- Job: hold two upright side plates apart at the rear of a small machine, and carry the motor's mounting on one end.
- Datum: inner face of the motor side plate. The other plate's inner face is 83 mm away. Both plates are 1.5 mm thick with 5.2 mm holes.
- Outside the motor side plate lie a 1 mm plate and a 1.5 mm flange, which are clamped here too. At the lower rod they have 5.2 mm holes and swivel for belt tension. At the upper rod they have slots 5.5 mm wide.
- Room between the plates: 12 mm diameter.
- Load: belt pull of about 14 N at most, and a motor of 160 g.
- Indoors, dusty; a visible end.
- 4,000 a year, one design for both places.

The spacing is what matters, so the rod is 8 mm bright bar with a shoulder at each end, exactly 83 mm apart. Free-cutting steel suits a piece that is only sawn, turned and threaded.

Each end is an M5 stud without a relief groove, so its full-diameter root centres the rod in the 5.2 mm hole. The 8 mm shoulder leaves a 1.4 mm ring bearing on the plate.

The plain end is 7 mm long: 1.5 mm of plate, a 4.7 mm nut and 0.8 mm over. The motor end has to take 4 mm of sheet, a washer of up to 1.2 mm and the nut, 9.9 mm in all. At 15 mm it has 5 mm to spare. The lower mounting swivels on this stud when the nuts are slack. The loads are trivial for M5. The rod is painted.

The part in FreeCAD (millimetres):

```python
"""Rear tie rod."""

import math
import FreeCAD as App
import Part
from FreeCAD import Vector

PITCH = {3: 0.5, 4: 0.7, 5: 0.8, 6: 1.0, 7: 0.75, 8: 1.0}
PLATE_T = 1.5
PLATE_OUT = 43
PLATE_IN = PLATE_OUT - PLATE_T
TIE_D, TIE_END, TIE_LONG_END = 8, 7, 15


def section(points):
    """An outline in x and z, such as half of a round piece."""
    outline = [Vector(x, 0, z) for x, z in points]
    return Part.Face(Part.makePolygon(outline + outline[:1]))


def stud_outline(thread, shoulder, tip):
    """From a shoulder over the thread to the axis. Without a relief, the stud's plain root pilots it in its plate."""
    way, root = math.copysign(1, tip - shoulder), round(thread / 2 - 0.7 * PITCH[thread], 1)
    return [(thread / 2, shoulder), (thread / 2, tip - way * (thread / 2 - root)), (root, tip), (0, tip)]


def rod_outline(diameter, span, thread, first, second):
    """A spacer rod from z = 0 to its span, with a stud at each end."""
    r = diameter / 2
    return stud_outline(thread, 0, -first)[::-1] + [(r, 0), (r, span)] + stud_outline(thread, span, span + second)


diameter = TIE_D
span = 2 * PLATE_IN
thread = 5
first = TIE_LONG_END
second = TIE_END

rod = section(rod_outline(diameter, span, thread, first, second)).revolve(Vector(0, 0, 0), Vector(0, 0, 1), 360)

result = rod
Part.show(result)
```
